Behind a floor robot's spinning roller, dirt must not slip away under the ramp that leads to the bin. This part closes most of the gap below the ramp.

Heights are from the floor. The ramp rises rearward at 57° and its lower edge is 4.5 mm up, over a mouth 134 mm wide. Your part goes on the ramp's flat rear face, which is free up to 10 mm height. Its lower edge points forward, the way the robot travels, so it mustn't touch a hard floor and catch; leave 0.5 to 1 mm. It has to give way to rug pile, door bars and small stones, and spring back. 50,000 a year.

The lip must bend over obstacles and recover, so it is rubber. It is a flat strip, cut from 1 mm sheet on a steel-rule die, which costs far less than a mould.

It is 134 mm long, the full width of the mouth. Set 0.8 mm above the floor, it continues the ramp down along its slope. Of its 10 mm width about 4 mm hang free below the ramp's edge, short enough to stay straight against flying grit. The other 6 mm are the glue strip, and they end just under the 10 mm limit. The corners are rounded by 0.5 mm.

The part in build123d (millimetres):

```python
"""Scraper lip, drawn flat about its middle: X runs along the mouth, Y down the ramp's slope, and the face at z = 0 is glued to the ramp."""

from build123d import *

MOUTH_Y = 67
LIP = (2 * MOUTH_Y, 10, 1)
ADD = Mode.ADD


def rect(x0, x1, y0, y1, r=0):
    with BuildSketch() as outline:
        with Locations(((x0 + x1) / 2, (y0 + y1) / 2)):
            Rectangle(abs(x1 - x0), abs(y1 - y0))
        if r:
            fillet(outline.vertices(), r)
    return outline.sketch


def centred(size, at=(0, 0), grow=0, r=0):
    return rect(at[0] - size[0] / 2 - grow, at[0] + size[0] / 2 + grow, at[1] - size[1] / 2 - grow, at[1] + size[1] / 2 + grow, r)


def plate(outline, z0, z1, mode=ADD):
    """A straight extrusion."""
    extrude(outline.moved(Pos(0, 0, z0)), z1 - z0, dir=(0, 0, 1), mode=mode)


with BuildPart() as lip:
    plate(centred((LIP[0], LIP[1]), r=0.5), 0, LIP[2])

result = lip.part
```
